This is the hand grip and wiring room of a 32 A, 400 V site plug, self-extinguishing, splashed and used at -25 to +40 °C. Distances run back from the seam with the front housing; 100,000 a year.
- Front housing: spigot thread 70 x 3 at 5.6 to 14.2 mm; O-ring 71.5 mm across at 2.9 mm; stop tooth, radius 31.4 to 33 mm, at 14.2 to 17 mm, 225° from the key.
- Terminals: radius 25.9 mm, back to 35.1 mm.
- Socket lid: hooks 41 mm from the axis at 49.5 mm, opposite the key.
- Lock slide, key side: head 12 x 3.55 x 13.5 mm, front at 16.5 mm, outer face at radius 39.5 mm; 6 mm tongue; sprung 0.8 mm side hooks; travel 3.4 mm.
- Cable parts, axis 1.5 mm toward the key: nut thread 45 x 3 at 102 to 120 mm; thrust ring 35.7 mm across, face at 88 mm, two 12 mm legs with barbs at 112 to 115 mm; seal rim 34 x 4 mm; two 3 mm keys to radius 19.5 mm.
- Torque: 5 N m on each thread.

One piece has to carry two threads, a lug, a slide's pocket and a sealed room. I mould it in flame-retardant PA6, with jaws outside and a long core inside. The room therefore only narrows toward the neck, and the ring that forms the collar thread unscrews.

The O-ring's bore is 70.5 mm, which squeezes the cord by 0.5 mm. Its mouth opens to 72 mm, wider than the fitted ring, so the ring isn't cut on entry. A 3 mm thick rib meets the front housing's tooth and ends the turn.

In the neck, one step stops the thrust ring and a shoulder beyond it backs the seal. Two windows catch the ring's barbs, and two keyways take the keys. Beside the slide, a 1.6 mm ridge holds one of its hooks, with a gap for a screwdriver.

The lug is 8 mm wide but hollowed from both sides to a 1.6 mm web, which avoids a thick lump. A sunk band and studs 0.35 mm high give grip.

The model, in build123d:

```python
"""Rear housing, drawn neck down with the key toward +x. Heights run up from the end of the tightened nut, so the seam lies at z = 133."""

from math import cos, radians, sin, tan
from build123d import *

FLARE_END = 32.5
FLARE_TOP = 41
COLLAR_END = 118
SEAM = 133
EDGE, BLEND = 0.3, 0.6
WALL, DRAFT, PLAY, LEAD = 3, 0.6, 0.15, 0.6  # LEAD is the chamfer that starts a thread
SLACK = 0.3  # room for the scatter of two mouldings
SLOPE = tan(radians(DRAFT))
COLLAR_R = 39
COLLAR_CONE = 11
COLLAR_TOP = SEAM - SLACK
SPIGOT_R, SPIGOT_BORE_R, SPIGOT_END = 35, 31.2, -14.2
THREAD_TOP = -5.6
THREAD_START, THREAD_END = SEAM + THREAD_TOP - SLACK, SEAM + SPIGOT_END - 0.5
STOP_ANGLE = 225
STOP_R = 33
STOP_H = 2.8
TRACK_R, TRACK_END = STOP_R + SLACK, THREAD_END - STOP_H  # within the thread's crests, which the core that forms the rib must draw through
ORING_SEAT_R = 35.25
SEAT_MOUTH_R, SEAT_LEAD = 36, 1.8  # the lead-in opens wider than the fitted ring
CATCH_W = 12
CATCH_H = 3
GRIP = [(36, -25.5, 29.5), (50, -28, 30.3), (62, -29.5, 30), (74, -31, 29), (88, -32, 28.3), (101, -32.3, 28.7), (114, -32.8, 32.5)]
ROOM = [(FLARE_END + WALL, -23.8, 25.2), (54, -25.8, 25.4), (74, -28, 25.6), (92, -28.6, 25.8), (98, -28.7, 25.9), (103, -28.8, 26.3),
        (111, -29.1, 28.6), (TRACK_END, -32.7, 32.5)]
GLAND_X, FLARE_RS = 1.5, (30.8, 27)  # the gland's axis lies toward the key
COLLAR_LABEL = (127, 2.5, 8)
BAND = [[(-34, 109.5), (-28, 107), (-21.5, 102.5), (-17, 97.5), (-12.5, 89), (-6.5, 78), (0, 65)],
        [(0.5, 77), (5, 69), (11, 60), (21, 48.5), (33, 40)],
        [(33, 46), (25.5, 51.5), (15.5, 63), (9.5, 72), (3.5, 83), (-3.5, 95.5)],
        [(-3.5, 83.5), (-7.5, 91), (-11, 99.5), (-12, 107), (-8, 115)]]
BAND_DEPTH = 0.8
STUD_BALL_R, STUD_H, STUD_MARGIN = 1, 0.35, 1.2
STUD_ROWS, STUD_STEP, STUD_COLUMNS = range(52, 110, 2), 6.4, 36
LUG = [(-31, 107.5), (-41, 87), (-41, 83.5), (-34, 82.5), (-29.5, 70.5)]
LUG_HOLLOW = [(-33, 98), (-39, 87), (-39, 85), (-32.7, 84.2)]
LUG_W, LUG_WEB = 8, 1.6
PAD_X, PAD_W, POCKET_X, POCKET_END = 40, 12, 39.5, 103
POCKET_W, POCKET_WALL, POCKET_DEPTH, POCKET_FLOOR, POCKET_TOP = 20, 2, 14, 35.8, 116.5
CHANNEL_X = 37.2
DOVETAIL = 0.6
TONGUE_W = 6
LOCK_STROKE = 3.4
SLIDE_W = 12
BARB = 0.8
BARB_L = 1.8
RIDGE_L = 1.6
BLADE_GAP = 0.8
SLIDE_L = POCKET_TOP - POCKET_END
NECK_END = 13
NECK_R = 22.5
NECK_BORE_R = 18
RING_TOP = 45
RING_L = 13
LEG_L = 14
SEAL_R = 17
SEAL_RIM_R = 14.5
SEAL_H = 4
SEAL_SQUEEZE = 0.7
SEAT_T = 2
RING_SEAT, SEAL_SEAT, LEG_END = RING_TOP + SLACK, RING_TOP + SEAL_H - SEAL_SQUEEZE, RING_TOP - RING_L - LEG_L
NECK_MOUTH_R = NECK_BORE_R + (RING_SEAT - NECK_END) * SLOPE
POST_KEY_W = 3
POST_KEY_R = 19.5
POST_L = 28.5  # the keys are in their ways before the nut's thread starts


def polar(r, angle, z=0, x=0):
    return (x + r * cos(radians(angle)), r * sin(radians(angle)), z)


def turned(points, x=0):
    """A profile of (r, z), or (r, z, corner radius), revolved about an upright axis at x."""
    with BuildPart() as body:
        with BuildSketch(Plane.XZ) as profile:
            Polygon(*[point[:2] for point in points], align=None)
            for r, z, radius in (point for point in points if len(point) == 3):
                fillet(profile.vertices().sort_by_distance((r, z))[0], radius)
        revolve()
    return Pos(x, 0) * body.part


def lofted(rows, grow=0, ruled=False):
    """A body through round sections whose centres wander along x."""
    with BuildPart() as body:
        for z, x0, x1 in rows:
            with BuildSketch(Plane(((x0 + x1) / 2, 0, z), x_dir=(-1, 0, 0), z_dir=(0, 0, 1))):
                Circle((x1 - x0) / 2 + grow)
        loft(ruled=ruled)
    return body.part


def bar(x0, x1, width, z0, z1):
    """A block that lies evenly about the plane of key and lug."""
    return Solid.make_box(x1 - x0, width, z1 - z0, Plane((x0, -width / 2, z0)))


def dome(r):
    """Half a ball that faces +x."""
    return Solid.make_sphere(r, angle3=180).rotate(Axis.Z, -90)


def label_field(r, z, depth, height):
    """A shallow field for a label, reaching depth along x from the lug side of a cylinder."""
    with BuildPart() as field:
        with BuildSketch(Plane.XZ), Locations((-r, z)):
            RectangleRounded(2 * depth, height, 1.5)
        extrude(amount=r, both=True)
        with Locations((0, 0, z)):
            Cylinder(r - EDGE, height + 2, mode=Mode.SUBTRACT)
    return field.part


def band():
    """The zigzag band that is sunk into both sides of the grip."""
    with BuildPart() as body:
        with BuildSketch(Plane.XZ):
            with BuildLine():
                for points in BAND:
                    Spline(*points)
                for before, after in zip(BAND, BAND[1:]):
                    Line(before[-1], after[0])
                Polyline(BAND[-1][-1], (BAND[0][0][0], BAND[-1][-1][1]), BAND[0][0])
            make_face()
        extrude(amount=COLLAR_R, both=True)
        add(lofted(GRIP, -BAND_DEPTH), mode=Mode.SUBTRACT)
    return body.part


def stud_places(tube):
    """Staggered rows on the key side of the band."""
    border, places = Wire.make_polygon([*BAND[2], *BAND[3], (PAD_X, COLLAR_END)]), []
    for row, z in enumerate(STUD_ROWS):
        x0, x1 = sorted(point.X for point, _ in tube.find_intersection_points(Axis((-PAD_X, 0.01, z), (1, 0, 0))))
        for column in range(row % 2 - STUD_COLUMNS, STUD_COLUMNS + 1, 2):
            angle = column * STUD_STEP / 2
            x, y, _ = polar((x1 - x0) / 2 + STUD_H - STUD_BALL_R, angle, x=(x0 + x1) / 2)
            by_pocket = z > POCKET_END - POCKET_WALL and abs(y) < POCKET_W / 2 + STUD_MARGIN
            if Face(border).is_inside((x, z)) and border.distance_to((x, z)) > STUD_MARGIN and not by_pocket:
                places.append(Location((x, y, z), angle))
    return places


def lug():
    """The catch for the socket's lid, hollow on both sides."""
    with BuildPart() as body:
        with BuildSketch(Plane.XZ) as outline:
            Polygon(*LUG, align=None)
            fillet(outline.vertices().sort_by(Axis.X)[:3], 1)
        extrude(amount=LUG_W / 2, both=True)
        fillet(body.edges().filter_by(Plane.XZ), BLEND)
        with BuildSketch(Plane.XZ.offset(LUG_WEB / 2), Plane.XZ.offset(-LUG_W / 2)):
            Polygon(*LUG_HOLLOW, align=None)
        extrude(amount=(LUG_W - LUG_WEB) / 2, dir=(0, -1, 0), mode=Mode.SUBTRACT)
    return body.part


def dovetail(x0, x1, gap=0):
    """The section of the slide's tongue between two heights over the axis, widened by a gap on each flank"""
    side = [(x, TONGUE_W / 2 + (POCKET_X - x) * DOVETAIL + gap) for x in (x1, x0)]
    return [*side, *[(x, -y) for x, y in reversed(side)]]


def leg_windows():
    """The way of the thrust ring's two barbs through the neck"""
    half = (CATCH_W + 1) / 2
    return bar(GLAND_X - half, GLAND_X + half, 2 * COLLAR_R, LEG_END, LEG_END + CATCH_H + 2 * SLACK)


tube, floor, seat_top = lofted(GRIP), ROOM[0][0], SEAL_SEAT + SEAT_T
rib = SPIGOT_BORE_R - SLACK
with BuildPart() as rear:
    # Pocket for the slide
    with BuildSketch(Plane.YZ.offset(POCKET_X - POCKET_DEPTH)), Locations((0, POCKET_END - 0.6)):
        RectangleRounded(POCKET_W, SLIDE_L + 5, 1.5, align=(Align.CENTER, Align.MIN))
    extrude(amount=POCKET_DEPTH, taper=2)
    fillet(rear.faces().sort_by(Axis.X)[-1].edges(), BLEND)
    with BuildSketch(Plane.YZ.offset(POCKET_FLOOR)), Locations((0, POCKET_END + POCKET_WALL)):
        Rectangle(SLIDE_W + 2 * PLAY, SLIDE_L, align=(Align.CENTER, Align.MIN))
    extrude(amount=-POCKET_DEPTH, taper=1, mode=Mode.SUBTRACT)
    # Waisted grip, lug, collar with its pad, flare and neck
    add(tube - band())
    add(lug())
    with BuildSketch(Plane.XZ) as collar:
        Polygon((0, COLLAR_END - COLLAR_CONE), (COLLAR_R - COLLAR_CONE, COLLAR_END - COLLAR_CONE), (COLLAR_R, COLLAR_END),
                (COLLAR_R, COLLAR_TOP), (0, COLLAR_TOP), align=None)
        fillet(collar.vertices().group_by(Axis.X)[-1].sort_by(Axis.Y)[0], 2)
    revolve()
    add(bar(CHANNEL_X, PAD_X, PAD_W, POCKET_TOP, COLLAR_TOP))
    add(label_field(COLLAR_R, *COLLAR_LABEL), mode=Mode.SUBTRACT)
    with BuildSketch(Plane.XZ.shift_origin((GLAND_X, 0, 0))) as flare:
        Polygon((0, NECK_END), (NECK_R - LEAD, NECK_END), (NECK_R, NECK_END + LEAD), (NECK_R, FLARE_END - 0.2),
                (FLARE_RS[0], FLARE_END), (FLARE_RS[1], FLARE_TOP), (0, FLARE_TOP + 1), align=None)
        fillet(flare.vertices().sort_by(Axis.X)[-1], 1.5)
    revolve(axis=Axis((GLAND_X, 0, 0), (0, 0, 1)))
    # Wiring room, thread and the O-ring's seat
    add(lofted(ROOM, ruled=True), mode=Mode.SUBTRACT)
    add(turned([(0, THREAD_END), (SPIGOT_R, THREAD_END), (SPIGOT_R, THREAD_START), (ORING_SEAT_R, THREAD_START),
                (ORING_SEAT_R, COLLAR_TOP - SEAT_LEAD), (SEAT_MOUTH_R, COLLAR_TOP), (0, COLLAR_TOP)]), mode=Mode.SUBTRACT)
    # Track for the spigot's tooth, and the rib that it meets
    add(turned([(0, TRACK_END), (TRACK_R, TRACK_END), (TRACK_R + STOP_H * SLOPE, THREAD_END), (0, THREAD_END)]), mode=Mode.SUBTRACT)
    with BuildSketch(Plane.XZ.rotated((0, 0, STOP_ANGLE))):
        Polygon((rib, THREAD_END), (rib - EDGE, ROOM[-2][0]), (SPIGOT_R + 1, THREAD_END), align=None)
    extrude(amount=WALL)
    # A step takes the nut's thrust from the thrust ring; windows hold its legs, and keyways take the two keys
    add(turned([(0, floor), (NECK_BORE_R + WALL, floor), (NECK_BORE_R + SEAT_T, seat_top), (0, seat_top)], GLAND_X))
    add(turned([(0, NECK_END), (NECK_MOUTH_R, NECK_END), (NECK_BORE_R, RING_SEAT), (SEAL_R + PLAY, RING_SEAT),
                (SEAL_R, SEAL_SEAT), (SEAL_RIM_R - 0.5, SEAL_SEAT), (SEAL_RIM_R, seat_top), (0, seat_top)], GLAND_X), mode=Mode.SUBTRACT)
    add(leg_windows(), mode=Mode.SUBTRACT)
    with BuildSketch(Plane((GLAND_X, 0, NECK_END))):
        Rectangle(2 * (POST_KEY_R + PLAY), POST_KEY_W + 2 * SLACK)
    extrude(amount=WALL + POST_L + SLACK - NECK_END, taper=DRAFT, mode=Mode.SUBTRACT)
    # Way of the slide. A ridge in one hook's track holds it locked until a screwdriver, put in beside the hook, bends that aside
    add(bar(POCKET_FLOOR, PAD_X, SLIDE_W + 2 * PLAY, POCKET_END - 1, POCKET_TOP), mode=Mode.SUBTRACT)
    with BuildSketch(Plane.YZ.offset(POCKET_FLOOR)):
        with Locations((0, POCKET_TOP)):
            Rectangle(SLIDE_W + 2 * (BARB + BLADE_GAP), BARB_L + LOCK_STROKE, align=(Align.CENTER, Align.MAX))
        with Locations((SLIDE_W / 2 + PLAY, POCKET_TOP - BARB_L - PLAY)):
            Rectangle(POCKET_WALL, RIDGE_L, align=(Align.MIN, Align.MAX), mode=Mode.SUBTRACT)
    extrude(amount=PAD_X - POCKET_FLOOR, mode=Mode.SUBTRACT)
    for z, draft in ((POCKET_TOP, 0), (SEAM, (SEAM - POCKET_TOP) * SLOPE)):
        with BuildSketch(Plane.XY.offset(z)):
            Polygon(*dovetail(CHANNEL_X - draft, PAD_X + 1, PLAY + draft), align=None)
    loft(mode=Mode.SUBTRACT)
    with Locations(*stud_places(tube)):
        add(dome(STUD_BALL_R))

result = rear.part
```
